- Side wall of a drill rig's rear body, which houses motor, tank and starter and balances the boom. One cutting serves both sides; 20 a year.
- Datum: the body's front face, and ground level.
- Floor: underside at 400 mm, rising from 990 mm behind the face to 620 mm at 1,870. Roof top at 1,370 mm.
- Track side plate: four M20 countersunk screws, 72 and 173 mm behind the face, at 378 and 478 mm; 35 mm of steel lies outside the wall.
- Starter: 470 mm square door, centre 1,325 mm behind and 985 mm up, opened from outside.
- Oil level glass: 44 x 204 mm, centre 545 mm behind and 1,035 mm up.
- Vent panel: M12 screws 1,050 and 1,566 mm behind, at 690 and 1,290 mm.
- Towing: 60 mm pin, 1,930 mm behind and 938 mm up, about 42 kN.
- Further openings: for hoses 123 x 240 mm, centre 94 mm behind and 785 mm up; a plain 45 mm hole, 1,775 mm behind and 1,290 mm up.

This wall is structure, screw plate and ballast at once, so thickness is welcome at the tail. I cut it from 25 mm S355 by laser. An M20 x 60 screw through 35 mm of outside steel then fills the wall's full 25 mm of thread.

The lower edge follows the floor, but drops to 335 mm at the front because the lower screws sit below floor level. At the rear the outline runs out to a blunt nose around the towing hole. There 42 kN bears on 60 x 25 mm with 28 MPa.

An 845 x 560 mm window lets the starter door open outward. On the other side the same window takes the vent panel, so one drawing serves both walls. A 140 x 240 mm slot shows the whole level glass. All openings have rounded corners.

The model, in CadQuery:

```python
"""Body wall, drawn flat: x runs forward, with the body's front face at -1560, and y is the height above ground."""

import math
import cadquery as cq

STOUT = 25
SIDE_BOLTS_REAR = [(x, z) for x in (-1733, -1632) for z in (378, 478)]
FRAME_REAR = -1560
BODY_LOW = 400
BODY_TOP = 1370
KEEL_X = -2550
TAIL_X = -3430
TAIL_LOW = 620
TAIL_ROUND = (-3535, 938, 25)
BODY_OUTLINE = [(TAIL_X, TAIL_LOW), (KEEL_X, BODY_LOW), (-1850, BODY_LOW), (-1800, 335), (FRAME_REAR, 335), (FRAME_REAR, BODY_TOP), (TAIL_X, BODY_TOP)]
BODY_WINDOW, LEVEL_SLOT, HOSE_NOTCH = (-3280, -2435, 710, 1270), (-2175, -2035, 915, 1155), (-1715, -1592, 665, 905)
PANEL_SCREWS = [(x, z) for x in (-3126, -2610) for z in (690, 1290)]
TOW_EYE = (-3490, 938)
TOW_PIN = 60


def tangent_point(point, side):
    """Where the line from point touches the tail round; side is 1 or -1, counterclockwise or clockwise of point."""
    x, y, r = TAIL_ROUND
    dx, dy = point[0] - x, point[1] - y
    angle = math.atan2(dy, dx) + side * math.acos(r / math.hypot(dx, dy))
    return (x + r * math.cos(angle), y + r * math.sin(angle))


def window(x0, x1, y0, y1, r):
    return (
        cq.Workplane("XY")
        .box(x1 - x0, y1 - y0, STOUT, centered=False)
        .edges("|Z")
        .fillet(r)
        .translate((x0, y0, 0))
    )


result = (
    cq.Workplane("XY")
    .polyline([*BODY_OUTLINE, tangent_point(BODY_OUTLINE[-1], 1)])
    .threePointArc(
        (TAIL_ROUND[0] - TAIL_ROUND[2], TAIL_ROUND[1]),
        tangent_point(BODY_OUTLINE[0], -1),
    )
    .close()
    .extrude(STOUT)
    .cut(window(*BODY_WINDOW, 12))
    .cut(window(*LEVEL_SLOT, 40))
    .cut(window(*HOSE_NOTCH, 28))
)
for d, points in (
    (TOW_PIN, [TOW_EYE]),
    (45, [(-3335, 1290)]),
    (20, SIDE_BOLTS_REAR),
    (12, PANEL_SCREWS),
):
    result = result.cut(
        cq.Workplane("XY").pushPoints(points).circle(d / 2).extrude(STOUT)
    )
```
